This part joins an air gripper to its robot. Datum: centre of the upper face, x along the first of three directions 120° apart.

- Three M5 countersunk screws (90°, 10 mm heads) hang the gripper at 55 mm radius, one in each direction. Heads sit below the upper face; 8 mm nuts pull up from underneath.
- The permanent adapter lies on top: four M4 flat-head screws on a centred 12 mm square, driven from below.
- A swap adapter can lie there instead. Its fixings sit 29 mm out along each direction and 9.5 mm to either side: 3 mm dowels at (−6.3, ±29.9), M3 screws from above at the other four.
- An air elbow turns under the centre, out to 16 mm radius and up to 5.5 mm below the datum.

Stay inside a 150 mm circle. A knock puts 110 N vertically on any one screw. Wrist mass matters. We need 300 a year.

Three screws and a centre need only three arms, so a full disc would be wasted mass. I mill the plate from 6061-T6 in two clampings, which also gives countersinks on both faces.

It is 5 mm thick, leaving 0.5 mm over the elbow. The M5 countersinks open to 11.6 mm, which drops the heads 0.5 mm below the face. Each tip is a 9 mm radius about its screw, so at its end 2.4 mm of flat face stays between countersink and edge chamfer. The M4 countersinks are on the underside.

The arms widen toward the centre as the bending grows. A tapered window in each takes out about 9 g in all and leaves metal at the sides for the 3 mm holes. Through those holes 12.3 mm of width remains, so 110 N at a 26 mm lever gives 110 × 26 / 51 = 56 MPa, a fifth of yield. Four of the holes are tapped M3 through the full thickness and two are reamed for the dowels.

The part in FreeCAD (millimetres):

```python
"""Top plate. z = 0 is the lower face; the datum, on the upper face, lies at z = 5."""

import math
import FreeCAD as App
import Part
from FreeCAD import Vector

ARMS = 3
SCREW_R = 55  # circle of the M5 screws
EDGE = 0.5  # chamfer round the lower face
LEAD_IN = 0.3  # chamfer at the top of the 3 mm holes
PLATE_T, WAIST_R, WAIST_FILLET, PLATE_EDGE = 5, 22, 3.5, 0.8
TIP_R, TIP_W, TIP_CORNER = 9, 15, 1.5  # an arc about the M5 screw, which meets the arm's sides in two corners
WINDOW_IN, WINDOW_OUT, WINDOW_IN_W, WINDOW_OUT_W, WINDOW_CORNER = 19, 38, 15, 8, 2.5
SIDE_HOLE_D, SIDE_HOLE_R, SIDE_HOLE_PITCH = 3, 29, 19
MOUNT_PITCH = 12
M4_CLEAR, M4_SINK = 4.5, 9.2  # sunk from below
M5_CLEAR = 5.5
M5_SINK = 11.6

UP, DOWN = Vector(0, 0, 1), Vector(0, 0, -1)
ARM_ANGLES = [i * 360 / ARMS for i in range(ARMS)]


def polar(r, angle):
    return r * math.cos(math.radians(angle)), r * math.sin(math.radians(angle))


def hole_centres(*points):
    """The centres of the holes of one arm, repeated on every arm."""
    return [App.Rotation(UP, angle).multVec(p) for angle in ARM_ANGLES for p in points]


SCREW_HOLES = hole_centres(Vector(SCREW_R, 0, 0))
SIDE_HOLES = hole_centres(Vector(SIDE_HOLE_R, -SIDE_HOLE_PITCH / 2, 0), Vector(SIDE_HOLE_R, SIDE_HOLE_PITCH / 2, 0))
MOUNT_HOLES = [Vector(x * MOUNT_PITCH / 2, y * MOUNT_PITCH / 2, 0) for x in (-1, 1) for y in (-1, 1)]


def at_height(part, z):
    """The edges whose centre lies at height z; at half height, these are a plate's upright edges."""
    return [e for e in part.Edges if abs(e.CenterOfMass.z - z) < 1e-4]


def from_axis(edge):
    return math.hypot(edge.CenterOfMass.x, edge.CenterOfMass.y)


def plate_outline():
    """Three arms whose straight sides run from the waist to an arched tip."""
    waist = Vector(*polar(WAIST_R, 180 / ARMS), 0)
    tip = Vector(SCREW_R + math.sqrt(TIP_R ** 2 - (TIP_W / 2) ** 2), TIP_W / 2, 0)
    low_waist, low_tip = Vector(waist.x, -waist.y, 0), Vector(tip.x, -tip.y, 0)
    arm = [
        Part.LineSegment(low_waist, low_tip).toShape(),
        Part.Arc(low_tip, Vector(SCREW_R + TIP_R, 0, 0), tip).toShape(),
        Part.LineSegment(tip, waist).toShape(),
    ]
    return Part.Face(Part.Wire([e.rotated(Vector(), UP, angle) for angle in ARM_ANGLES for e in arm]))


def window_outline():
    points = [
        Vector(WINDOW_IN, -WINDOW_IN_W / 2, 0),
        Vector(WINDOW_OUT, -WINDOW_OUT_W / 2, 0),
        Vector(WINDOW_OUT, WINDOW_OUT_W / 2, 0),
        Vector(WINDOW_IN, WINDOW_IN_W / 2, 0),
    ]
    return Part.Face(Part.makePolygon(points + points[:1]))


def sunk_hole(centre, direction, r, sink_r):
    """A through hole with a 90 degree countersink at its start."""
    hole = Part.makeCylinder(r, PLATE_T, centre, direction)
    return hole.fuse(Part.makeCone(sink_r, r, sink_r - r, centre, direction))


plate = plate_outline().extrude(Vector(0, 0, PLATE_T))
plate = plate.makeFillet(TIP_CORNER, [e for e in at_height(plate, PLATE_T / 2) if from_axis(e) > SCREW_R])
plate = plate.makeFillet(WAIST_FILLET, [e for e in at_height(plate, PLATE_T / 2) if abs(from_axis(e) - WAIST_R) < 1e-4])
plate = plate.makeChamfer(PLATE_EDGE, at_height(plate, PLATE_T))
plate = plate.makeChamfer(EDGE, at_height(plate, 0))

window = window_outline().extrude(Vector(0, 0, PLATE_T))
window = window.makeFillet(WINDOW_CORNER, at_height(window, PLATE_T / 2))
cuts = [window.rotated(Vector(), UP, angle) for angle in ARM_ANGLES]

top = Vector(0, 0, PLATE_T)
cuts += [sunk_hole(p + top, DOWN, SIDE_HOLE_D / 2, SIDE_HOLE_D / 2 + LEAD_IN) for p in SIDE_HOLES]
cuts += [sunk_hole(p + top, DOWN, M5_CLEAR / 2, M5_SINK / 2) for p in SCREW_HOLES]
cuts += [sunk_hole(p, UP, M4_CLEAR / 2, M4_SINK / 2) for p in MOUNT_HOLES]

result = plate.cut(cuts).removeSplitter()
Part.show(result)
```
